At the top of the focus bridge on a pair of binoculars, a swinging arm has to be kept on its rod, and the end needs a neat finish.

Zero is the rod's flat end, 9.9 mm across and 7.8 over two flats, with an M2 thread down its centre, 5.6 mm deep, where it opens into a cross hole. The arm's hub surrounds the rod: bore 10.3 mm, outside 17 mm, its top face 0.03 mm below zero. A spring under the hub pushes it upward with 50 N while the arm swings through 43 degrees. Your piece takes that push and lets the arm turn.

The screw is M2 x 8, with a head 4 mm across and 1.6 mm high. Fingers and rain will reach this piece. 50,000 a year.

This is a small thrust washer that is also on show, so one ABS moulding does both jobs. It is a low cone, 19.4 mm across and 5 mm high.

The middle, 9.2 mm across, sits on the rod's end and takes the screw's clamping force, so tightening the screw cannot pinch the arm. A flat outer rim, from 15.2 mm out to 19.4, overlaps the hub and takes the spring's 50 N as the arm swings under it.

Between the two, the underside is hollowed in a sloping groove that follows the cone. That keeps the wall near 2 mm and avoids sink marks on the visible face.

The screw seats 3 mm up, which leaves 5 mm of thread in the rod. Its head lies in a 2 mm deep pocket, 0.4 mm below the top.

CAD program (CadQuery, mm):

```python
"""Top cap."""

import cadquery as cq

TOP_D = 19.4
TOP_H = 5
TOP_SEAT = 3

r = TOP_D / 2

# A body of revolution from its (radius, height) corners.
result = (
    cq.Workplane("XZ")
    .polyline(
        [
            (1.1, 0),
            (4.6, 0),
            (4.7, 1.9),
            (7.6, 0),
            (r, 0),
            (r - 0.05, 0.9),
            (3.7, TOP_H),
            (2.25, TOP_H),
            (2.2, TOP_SEAT),
            (1.1, TOP_SEAT),
        ]
    )
    .close()
    .revolve(360, (0, 0, 0), (0, 1, 0))
)
```
